This part stands on a concrete floor and carries a palletizing robot through its swivel reducer. Heights are from the floor and the swivel axis is the centre. The reducer has a 470 mm body that hangs 108 mm below its 556 mm flange; the flange rests at 315 mm and takes sixteen M16 screws on a 516 mm circle. The robot above this part and its load weigh 35 kN and may tilt the reducer with 44 kN m. At one side a steel stop lever, 70 × 50 mm in section, stands on a 20 mm pin, 356 mm out and 70 mm up, and tilts 14.5° each way. In a crash a dog, whose underside sweeps 340 mm up, bends it over with up to 27 kN m. Cables enter through a gasketed panel of 470 × 214 mm at the back, 515 mm out, and leave up the middle. Dust and hose water are normal. 120 are needed a year.

Tilting load, a round seat, a cable room and a lever pocket in one piece suit a sand casting, and 120 a year repay the pattern. Ductile iron is far less likely than grey iron to crack in a crash.

The pedestal is a cone with a wall of about 38 mm, wider at the floor. It stands on a 38 mm thick foot, 976 mm across with flats 804 mm apart, held by eight M20 anchors. The 470 mm seat is bored 48 mm deep to centre the reducer.

A box at the back gives the cables a mouth of 440 × 172 mm. Its end is milled, because a thin gasket won't seal on cast skin.

The lever's pocket lies in a bulge of its own, walled off from the cables. Its flanks follow the tilted lever, so that it lies flat on a ledge 180 to 210 mm up and bends there. The pocket is open at the bottom, but the concrete closes it: with no way out, dirt and hose water would gather there, and dirt 32 mm deep reaches the tilted lever and can jam it. So the pocket's outer wall has a notch at the floor, 100 mm wide and 25 mm high, through which it drains and is hosed out. The notch leaves 35 mm of wall under the pin's hole.

CAD program (build123d, mm):

```python
"""Base."""

import functools
import math
from collections import namedtuple
from build123d import *

UP, DOWN, NEAR, FAR, FRONT, BACK = (0, 0, 1), (0, 0, -1), (0, -1, 0), (0, 1, 0), (-1, 0, 0), (1, 0, 0)
SIDES = (-1, 1)  # near and far
STOCK = 3  # on each machined face of a casting
DRAFT = 1.5
LEAD_IN, MILL_R = 1, 10
PITCHES = {3: 0.5, 4: 0.7, 5: 0.8, 6: 1, 8: 1.25, 10: 1.5, 12: 1.75, 16: 2, 20: 2.5, 24: 3}


def polar(radius, angle, centre=(0, 0)):
    return centre[0] + radius * math.cos(math.radians(angle)), centre[1] + radius * math.sin(math.radians(angle))


def circle_of(radius, count, start=0, centre=(0, 0)):
    return [polar(radius, start + 360 * k / count, centre) for k in range(count)]


def on_x(points, x):
    return [(x, y, z) for y, z in points]


def on_z(points, z):
    return [(x, y, z) for x, y in points]


def rim_z(radius, angle, z):
    return on_z([polar(radius, angle)], z), on_z([polar(-1, angle)], 0)[0]


def rounded(*corners):
    """A face through corners (u, v) or (u, v, radius)."""
    points, runs = [Vector(c[0], c[1]) for c in corners], []
    for k, corner in enumerate(corners):
        here, radius = points[k], corner[2] if len(corner) > 2 else 0
        back, ahead = (points[k - 1] - here).normalized(), (points[(k + 1) % len(points)] - here).normalized()
        half = math.radians(back.get_angle(ahead)) / 2
        leg = radius / math.tan(half)
        runs.append((here + back * leg, here + (back + ahead).normalized() * (radius / math.sin(half) - radius), here + ahead * leg) if radius else (here,))
    edges = []
    for run, following in zip(runs, runs[1:] + runs[:1]):
        if len(run) == 3:
            edges.append(Edge.make_three_point_arc(*run))
        edges.append(Edge.make_line(run[-1], following[0]))
    return Face(Wire(edges))


def oblong(u, v, width, height, radius):
    return rounded(*[(u + a * width / 2, v + b * height / 2, radius) for a, b in ((-1, -1), (1, -1), (1, 1), (-1, 1))])


def disc(u, v, radius):
    return Face(Wire.make_circle(radius, Plane((u, v, 0))))


def side_plane(y):
    return Plane((0, y, 0), x_dir=BACK, z_dir=NEAR)


def prism(face, start, end, draft=0, plane=side_plane):
    """A face in x and z, drawn out along y from start to end; with a draft it shrinks on the way."""
    first, last = plane(start), plane(end)
    if not draft:
        return Solid.extrude(first * face, last.origin - first.origin)
    rim = face.outer_wire()
    smaller = rim.offset_2d(-abs(end - start) * math.tan(math.radians(draft)), kind=Kind.INTERSECTION)
    return Solid.make_loft([first * rim, last * smaller], ruled=True)


def slab(face, start, end, draft=0):
    """The same for a face in x and y, along z."""
    return prism(face, start, end, draft, Plane.XY.offset)


def turned(profile, at=(0, 0, 0), way=UP):
    """A profile of corners (radius, height), revolved about the line through at along way."""
    return Plane(at, z_dir=way) * Solid.revolve(Plane.XZ * rounded(*profile), 360, Axis.Z)


def block(x0, x1, y0, y1, z0, z1):
    return Solid.make_box(x1 - x0, y1 - y0, z1 - z0, Plane((x0, y0, z0)))


def cut_away(*solids):
    add(list(solids), mode=Mode.SUBTRACT)


Holes = namedtuple("Holes", "name spots way d depth thread thread_depth pitch kind")
Seat = namedtuple("Seat", "name at way d depth opening rough fit")
Spigot = namedtuple("Spigot", "name at way d depth outside rough")
Flat = namedtuple("Flat", "name at way length width depth")


def drilled(name, spots, way, d, depth, kind="drill"):
    """kind: "drill", "ream", "flat" (a counterbore), "point" (one that ends in the drill's cone) or "sink" (a 90 degree countersink of that diameter)."""
    return Holes(name, spots, way, d, depth, 0, 0, 0, kind)


def tapped(name, spots, way, size, depth, pitch=None):
    pitch = pitch or PITCHES[size]
    return Holes(name, spots, way, round(size - pitch, 1), depth + 2 * pitch, size, depth, pitch, "tap")


def zero_hole(spots, way):
    """One of a pair on the two sides of a joint: a gauge with two pins enters both when the axis stands at 0"""
    return drilled("zeroing hole", spots, way, 8, 14, "ream")


def seat(name, at, way, d, depth, opening, rough=None, fit=False):
    """A round cut, d across and depth deep from its mouth at. Its floor is a ring round opening; rough is the diameter before the cut, if it is cored."""
    return Seat(name, at, way, d, depth, opening, rough or opening, fit)


def facing(name, at, way, d, opening, depth=STOCK):
    """A ring that is faced down to the level of at."""
    return seat(name, tuple(Vector(at) - Vector(way) * depth), way, d, depth, opening)


def flat(name, at, way, length, width, depth=STOCK):
    """A rectangle that is faced down to the level of at; its length lies along x, or along y on a face that looks along x."""
    return Flat(name, at, way, length, width, depth)


def face_plane(at, way):
    """The plane at a spot, with z out of the work."""
    return Plane(at, x_dir=FAR if abs(way[0]) > 0.99 else Vector(BACK) - Vector(way) * way[0], z_dir=-Vector(way))


def mill(cuts):
    for cut in cuts:
        plane = face_plane(cut.at, cut.way)
        if isinstance(cut, Flat):
            tool = slab(oblong(0, 0, cut.length, cut.width, MILL_R), 0, cut.depth + 1)
        elif isinstance(cut, Spigot):
            r = cut.d / 2
            tool = turned([(r, -cut.depth), (cut.outside / 2, -cut.depth), (cut.outside / 2, 1), (r - LEAD_IN - 1, 1), (r, -LEAD_IN)])
        else:
            r = cut.d / 2
            mouth = [(r, -LEAD_IN), (r + LEAD_IN, 0), (0, 0)] if cut.fit else [(r, 1), (0, 1)]
            tool = turned([(0, -cut.depth), (r, -cut.depth), *mouth])
        cut_away(plane * tool)


def drill(groups):
    for holes in groups:
        r = holes.d / 2
        if holes.kind == "sink":
            profile = [(0, -r), (r + 1, 1), (0, 1)]
        elif holes.thread:
            profile = [(0, -holes.depth), (r, -holes.depth), (r, -holes.thread_depth), (holes.thread / 2, -holes.thread_depth), (holes.thread / 2, 1), (0, 1)]
        else:
            profile = [(0, -holes.depth - 0.6 * r * (holes.kind == "point")), (r, -holes.depth), (r, 1), (0, 1)]
        tool = turned(profile)
        cut_away(*[face_plane(spot, holes.way) * tool for spot in holes.spots])


FOOT_R, FOOT_HALF, FOOT_FRONT, FOOT_T = 488, 402, 472, 38
BASE_TOP = 315
BASE_OUTSIDE = [(0, 20), (400, 20), (400, FOOT_T), (354, FOOT_T, 30), (305, 280, 6), (288, 282, 3), (286, BASE_TOP + STOCK), (0, BASE_TOP + STOCK)]
SWIVEL_BODY_D = 470
BASE_INSIDE = [(0, -60), (316, -60), (316, 40, 40), (274, 246, 20), (SWIVEL_BODY_D / 2 - STOCK, 272, 5), (SWIVEL_BODY_D / 2 - STOCK, BASE_TOP + 50), (0, BASE_TOP + 50)]
BOX_END, BOX_HALF, BOX_TOP, BOX_WALL = 515, 248, 255, 24
BOX_MOUTH = (440, 172, 20)
BULGE_HALF, BULGE_REACH, BULGE_WALL = 140, 412, 26  # on the far side: it houses the swivel's stop
TOGGLE_WIDTH, TOGGLE_T, TOGGLE_PLAY, TOGGLE_Y = 70, 50, 3, 356
TOGGLE_PIVOT_Z = 70
TOGGLE_LEDGE = (180, 210)
TOGGLE_TILT, TOGGLE_PIN, TOGGLE_PIN_Y = 14.5, (20, 100), 410
TOGGLE_BOSS_R, TOGGLE_END_PLAY = 25, 1  # two bosses round the pin keep the lever off the walls
TOGGLE_DRAIN = (100, 25)  # the notch at the floor, out of the lever's pocket: width and height
EYE_SPOTS, EYE_BOLT = [(a * 302, b * 302) for b in SIDES for a in SIDES], 24
FOOT_LEDGE = (14, 10)  # the datum at the front of the foot: width and depth
ANCHOR_SPOTS = [(x, s * y) for x, y in ((-362, 220), (-208, 358), (205, 358), (362, 282)) for s in SIDES]
FOOT_DOWELS = [(-420, -100), (-420, 100), (60, -378), (268, 372)]  # locating pins
SWIVEL_CASE_BOLTS, RING_CLAMPS = circle_of(258, 16, 11.25), circle_of(258, 4, 45)
PANEL_MIDDLE = 140
PANEL_SCREWS = [(y, PANEL_MIDDLE + s * 97) for y in (-205, 0, 205) for s in SIDES]
EARTH_STUD, BOX_CEILING = (455, 185), PANEL_MIDDLE + BOX_MOUTH[1] / 2  # through the roof of the box
BASE_CLIP_AT = (296, 0, BOX_CEILING)
GREASE_PIPE_AT, GREASE_PIPE_END = (-84, 232), 296  # angle and height of the way into the foot of the swivel reducer; the radius at which its nipple sits
BASE_CUTS = [
    facing("sole", (20, 0, 0), UP, 1130, 590),
    facing("reducer face", (0, 0, BASE_TOP), DOWN, 590, 460),
    seat("reducer seat", (0, 0, BASE_TOP), DOWN, SWIVEL_BODY_D, 48, SWIVEL_BODY_D - 2 * STOCK, fit=True),
    flat("datum ledge", (FOOT_LEDGE[0] - FOOT_FRONT - 20, 0, FOOT_T - FOOT_LEDGE[1]), DOWN, 40, 380, FOOT_LEDGE[1]),
    flat("panel face", (BOX_END, 0, BOX_TOP / 2), FRONT, 2 * (BOX_HALF + MILL_R), BOX_TOP + 2 * MILL_R),
]
BASE_HOLES = [
    drilled("anchor holes", on_z(ANCHOR_SPOTS, FOOT_T), DOWN, 22, FOOT_T + 6),
    drilled("locating pin holes", on_z(FOOT_DOWELS, FOOT_T + 4), DOWN, 10, FOOT_T + 10),
    drilled("clamping holes", on_z(RING_CLAMPS, BASE_TOP + STOCK), DOWN, 10, 80),
    tapped("eye bolts", on_z(EYE_SPOTS, FOOT_T), DOWN, EYE_BOLT, FOOT_T + 6),
    tapped("reducer screws", on_z(SWIVEL_CASE_BOLTS, BASE_TOP), DOWN, 16, 28),
    tapped("panel screws", on_x(PANEL_SCREWS, BOX_END), FRONT, 6, 14),
    tapped("earth stud", on_z([EARTH_STUD], BOX_TOP), DOWN, 8, BOX_TOP - BOX_CEILING + 3),
    tapped("clip screw", [BASE_CLIP_AT], UP, 6, 12),
    tapped("label plate hole", [(347, 2 - BOX_HALF, 221)], FAR, 10, 14),
    drilled("grease pipe", *rim_z(318, *GREASE_PIPE_AT), 14, 48),
    drilled("nipple recess", *rim_z(318, *GREASE_PIPE_AT), 20, 318 - GREASE_PIPE_END + 4, "point"),
    zero_hole(*rim_z(288, 180, 298)),
    drilled("stop lever pin", [(0, TOGGLE_PIN_Y, TOGGLE_PIVOT_Z)], NEAR, *TOGGLE_PIN, "ream"),
]


def toggle_flank(z, side):
    """Where a flank of the tilted stop lever lies at that height: the one on the ledge (side 1), or the one that the dog pushes (side -1)."""
    return (z - TOGGLE_PIVOT_Z) * math.tan(math.radians(TOGGLE_TILT)) + side * TOGGLE_WIDTH / 2 / math.cos(math.radians(TOGGLE_TILT))


def toggle_pocket():
    """Open at the bottom, so that dirt falls clear of the lever onto the floor, and flared over its ledges"""
    low, high = TOGGLE_LEDGE
    side = [(100, -40), (100, 150, 20), (toggle_flank(low, 1), low, 6), (toggle_flank(high, 1), high, 40), (116, BOX_TOP), (116, BOX_TOP + 40)]
    half = TOGGLE_T / 2 + TOGGLE_PLAY
    bosses = [prism(disc(0, TOGGLE_PIVOT_Z, TOGGLE_BOSS_R), TOGGLE_Y + s * (half + 1), TOGGLE_Y + s * (TOGGLE_T / 2 + TOGGLE_END_PLAY), 30) for s in SIDES]
    return prism(rounded(*side, *[(-x, *rest) for x, *rest in side[::-1]]), TOGGLE_Y - half, TOGGLE_Y + half) - bosses


def toggle_drain():
    """Through the pocket's outer wall, so that dirt and water don't stay on the concrete under the lever"""
    width, height = TOGGLE_DRAIN
    return prism(oblong(0, 0, width, 2 * height, 10), TOGGLE_Y, BULGE_REACH + 10)


@functools.cache
def base_body():
    with BuildPart() as body:
        with BuildSketch(Plane.XY.offset(-STOCK)):
            Circle(FOOT_R)
            with Locations((FOOT_R - FOOT_FRONT, 0)):
                Rectangle(2 * FOOT_R, 2 * FOOT_HALF, mode=Mode.INTERSECT)
        extrude(amount=FOOT_T + STOCK, taper=4)
        chamfer(body.faces().sort_by(Axis.Z)[-1].edges(), 4)
        add(turned(BASE_OUTSIDE))
        box = rounded((-BOX_HALF, -STOCK), (BOX_HALF, -STOCK), (BOX_HALF - 6, BOX_TOP, 12), (6 - BOX_HALF, BOX_TOP, 12))
        add(prism(box, 150, BOX_END + STOCK, plane=Plane.YZ.offset))
        bulge = slab(rounded((-BULGE_HALF, 150), (BULGE_HALF, 150), (BULGE_HALF, BULGE_REACH, 25), (-BULGE_HALF, BULGE_REACH, 25)), -STOCK, BOX_TOP, DRAFT)
        add(bulge.fillet(8, bulge.edges().group_by(Axis.Z)[-1]))
    return body.part


@functools.cache
def base_room():
    with BuildPart() as room:
        add(turned(BASE_INSIDE))
        add(prism(oblong(0, PANEL_MIDDLE, *BOX_MOUTH), 150, BOX_END + 60, plane=Plane.YZ.offset))
        add(slab(oblong(320, 0, 2 * (BOX_END - 28 - 320), BOX_MOUTH[0] - 10, 20), FOOT_T - 6, PANEL_MIDDLE))
        half, partition = BULGE_HALF - BULGE_WALL, TOGGLE_Y - TOGGLE_T / 2 - TOGGLE_PLAY - BULGE_WALL
        cut_away(block(-BULGE_HALF, BULGE_HALF, partition, BULGE_REACH, -100, BOX_TOP))
        add(slab(rounded((-half, 150), (half, 150), (half, partition, 15), (-half, partition, 15)), FOOT_T, BOX_TOP - BOX_WALL))
    return room.part


with BuildPart() as base:
    add(base_body())
    cut_away(base_room(), toggle_pocket(), toggle_drain())
    mill(BASE_CUTS)
    drill(BASE_HOLES)

result = base.part
```
